Each slot of a 460 V servo motor's stator needs a lining that keeps the winding off the iron, at 24,000 pieces a year. The slot is 203.2 mm long; measured from the motor's axis, it is 11.8 mm wide at 49.1 mm and 24.7 mm wide at a flat floor at 73.1 mm, with a mouth of 4.6 mm toward the bore. Enamelled wire lies 0.31 mm from the side walls, and its innermost turn begins 50.1 mm out along the tooth. A 4 mm winding needle works through the mouth, and the winding is later potted in resin and runs at up to 140 °C.

Only 0.31 mm lies between wire and iron, so the lining has to be a film. PPSU of 0.25 mm with 0.03 mm of play fits that gap and bears the temperature. The blank is cut on a steel-rule die and folded hot over a form, which suits a long piece of constant section.

The film follows both walls and the floor, with bends of 0.5 mm inside radius. Under each tooth tip a 3.5 mm lip folds inward. The lips cover the iron beside the innermost turns and keep the liner from slipping into the bore, while 5.3 mm stay open between them for the needle.

At each end the liner stands 2.5 mm out of the stack. That lengthens the path from the wire to the sharp edge of the iron.

The part in FreeCAD (millimetres):

```python
"""Slot liner."""

import math
import FreeCAD as App
import Part
from FreeCAD import Vector

SLOTS = 12
SHEET = 0.5
SHEET_PITCH = 0.508
SHEETS = 400
STACK_LONG = (SHEETS - 1) * SHEET_PITCH + SHEET
TOOTH_WIDE = 14
SLOT_FLOOR = 73.85  # along the tooth's flank; the floor leans over the coil's first turn, and leaves room there for the liner
LINER = 0.25
LINER_PLAY = 0.03
LINER_BEND_R = 0.5
LINER_CUFF = 2.5
LINER_FROM = 49.55
LINER_LIP = 3.5


def turned(point, degrees):
    c, s = math.cos(math.radians(degrees)), math.sin(math.radians(degrees))
    return (point[0] * c - point[1] * s, point[0] * s + point[1] * c)


HALF_SLOT = 180 / SLOTS


def slot_corners(inset):
    """The walls and floor of the slot on +x, from one tooth's neck round to the other's."""
    neck, foot = (turned((u, -TOOTH_WIDE / 2 - inset), HALF_SLOT) for u in (LINER_FROM, SLOT_FLOOR - inset))
    return [(neck[0], -neck[1]), (foot[0], -foot[1]), foot, neck]


def liner_corners():
    """The liner's outer side, with a lip folded under each tooth's tip."""
    corners = slot_corners(LINER_PLAY)
    x, y = turned((LINER_FROM, -TOOTH_WIDE / 2 - LINER_PLAY - LINER_LIP), HALF_SLOT)
    return [(x, -y), *corners, (x, y)]


def left_of(a, b):
    """The unit normal on the left of the way from a to b."""
    return Vector(a.y - b.y, b.x - a.x, 0).normalize()


def liner_side(corners, inward):
    """One side of the bent sheet, as edges in order, with its first and last points."""
    first = corners[0] + left_of(corners[0], corners[1]) * inward
    last = corners[-1] + left_of(corners[-2], corners[-1]) * inward
    outer_r = LINER_BEND_R + LINER
    r = outer_r - inward
    edges = []
    start = first
    for a, b, c in zip(corners, corners[1:], corners[2:]):
        n1, n2 = left_of(a, b), left_of(b, c)
        middle = (n1 + n2).normalize()
        centre = b + middle * (outer_r / n1.dot(middle))
        bend_from, bend_to = centre - n1 * r, centre - n2 * r
        edges.append(Part.LineSegment(start, bend_from).toShape())
        edges.append(Part.Arc(bend_from, centre - middle * r, bend_to).toShape())
        start = bend_to
    edges.append(Part.LineSegment(start, last).toShape())
    return edges, first, last


corners = [Vector(x, y, -LINER_CUFF) for x, y in liner_corners()]
outer, outer_first, outer_last = liner_side(corners, 0)
inner, inner_first, inner_last = liner_side(corners, LINER)
profile = Part.Wire(
    outer
    + [Part.LineSegment(outer_last, inner_last).toShape()]
    + inner[::-1]
    + [Part.LineSegment(inner_first, outer_first).toShape()]
)
liner = Part.Face(profile).extrude(Vector(0, 0, STACK_LONG + 2 * LINER_CUFF))

result = liner
Part.show(result)
```
